On a robot's turning column, a cable harness has to arch clear of the moving arm. A post holds it up at one point.

1. Seat: a level milled face with two M8 threads, 22 mm apart, front to rear. The datum is midway between them.
2. The harness clamp is centred 145 mm above the datum and 32 mm to the rear, on an upright face 34 mm to the left of the screw line, and lies on that face's right side.
3. The clamp's two M6 screws are 86 mm apart, on a line 20° off upright that leans rearward at the top. They go in from the clamp's side and reach 6 mm past its strap, too short for a sheet and a nut behind it.
4. The harness pulls with up to 100 N in any direction, many times a minute.
5. Indoor air, oil mist. Edges must not chafe cables.
6. 1,000 posts a year.

A level seat and an upright clamp face make an angle, so one sheet of S235 is laser-cut and bent once.

The clamp's screws need threads in the sheet itself. A 6 mm sheet gives M6 six full turns, and all of the screws' 6 mm is used. The same thickness keeps the post stiff: 100 N at 145 mm makes 14.5 N·m, or 47 MPa in the 52 mm wide foot of the wall, and about 0.9 mm of movement, the foot's bending included. A 2 mm sheet would see over 400 MPa and yield.

The foot is 52 by 54 mm, with two 9 mm holes 40 mm from the heel, beyond the bend's 13.5 mm outer radius. The wall rises 204 mm and shifts 26 mm to the rear on its way up, which brings both of the clamp's screws over its 56 mm wide head, the upper one 7 mm from the rear edge; the strap's foot there hangs up to 15 mm past it. Its corners are rounded by 10 to 20 mm in outline, but that alone would leave the cut edges square, and powder coating runs thin on a sharp edge, which can then chafe a cable. So the cut edges of the outline are rounded to 1 mm on both faces, all the way round foot, bend and wall, ahead of coating. The M6 holes are left out of this, as it would cost them up to two of their six turns.

The model, in CadQuery:

```python
"""Harness post. x runs to the rear, y to the right and z up; the brief's datum is at (170, 40, 0).

BRACKET_SCREWS, BRACKET_SEAT, POST_EDGE and POST_CLAMP are places on the robot, where x runs forward and y to the left. The last two of BRACKET_SCREWS are the post's.
"""

import math
import cadquery as cq


def polar(r, angle):
    return r * math.cos(math.radians(angle)), r * math.sin(math.radians(angle))


def ring(circle, count, first=0):
    return [polar(circle / 2, first + 360 * k / count) for k in range(count)]


def moved(points, u, v):
    return [(p[0] + u, p[1] + v) for p in points]


CLEARANCE = {3: 3.4, 4: 4.5, 5: 5.5, 6: 6.6, 8: 9, 10: 11, 12: 13.5, 16: 17.5, 20: 22}
STOUT = 6
HEEL = 2.25
CUT_EDGE = 1  # radius on the outline's cut edges, so that they hold their coating and don't chafe cables
PAD_X = 110
BRACKET_SEAT = 335
BRACKET_SCREWS = [(-PAD_X, -138), (-PAD_X, -163), (-181, -42), (-159, -42)]
CLAMP_HOLES = 86
POST_EDGE = -2
POST_CLAMP = (-202, 480)
POST_TURN = 110

t, (x0, x1) = STOUT, (144, 196)
heel = HEEL * t
foot_holes = [(-x, POST_EDGE - y) for x, y in BRACKET_SCREWS[2:]]
wall_holes = [(-x, z - BRACKET_SEAT) for x, z in moved(ring(CLAMP_HOLES, 2, POST_TURN), *POST_CLAMP)]

# The bend, seen along x
inner_mid = heel - (heel - t) * math.sqrt(0.5)
outer_mid = heel - heel * math.sqrt(0.5)
bend = (
    cq.Workplane("YZ", origin=(x0, 0, 0))
    .moveTo(heel, 0)
    .lineTo(heel, t)
    .threePointArc((inner_mid, inner_mid), (t, heel))
    .lineTo(0, heel)
    .threePointArc((outer_mid, outer_mid), (heel, 0))
    .close()
    .extrude(x1 - x0)
)

# The foot lies on z = 0
foot = (
    cq.Workplane("XY")
    .polyline([(x0, heel), (x1, heel), (196, 54), (144, 54)])
    .close()
    .extrude(t)
    .edges("|Z and >Y")
    .fillet(6)
    .cut(cq.Workplane("XY").pushPoints(foot_holes).circle(CLEARANCE[8] / 2).extrude(t))
)

# The wall lies on y = 0
wall = (
    cq.Workplane("XZ")
    .polyline([(x0, heel), (x1, heel), (196, 45), (224, 90), (224, 204), (168, 204), (168, 100), (144, 60)])
    .close()
    .extrude(-t)
    .edges("|Y")
    .filter(lambda e: 40 < e.Center().z < 110)
    .fillet(20)
    .edges("|Y and >Z")
    .fillet(10)
    .cut(cq.Workplane("XZ").pushPoints(wall_holes).circle(6 / 2).extrude(-t))
)

sheet = bend.union(foot).union(wall)

# From the wall's top, the rounding runs on round the whole outline, as all its corners are smooth; the holes stay sharp and keep their full thread
result = sheet.edges("|X and >Z").fillet(CUT_EDGE)
```
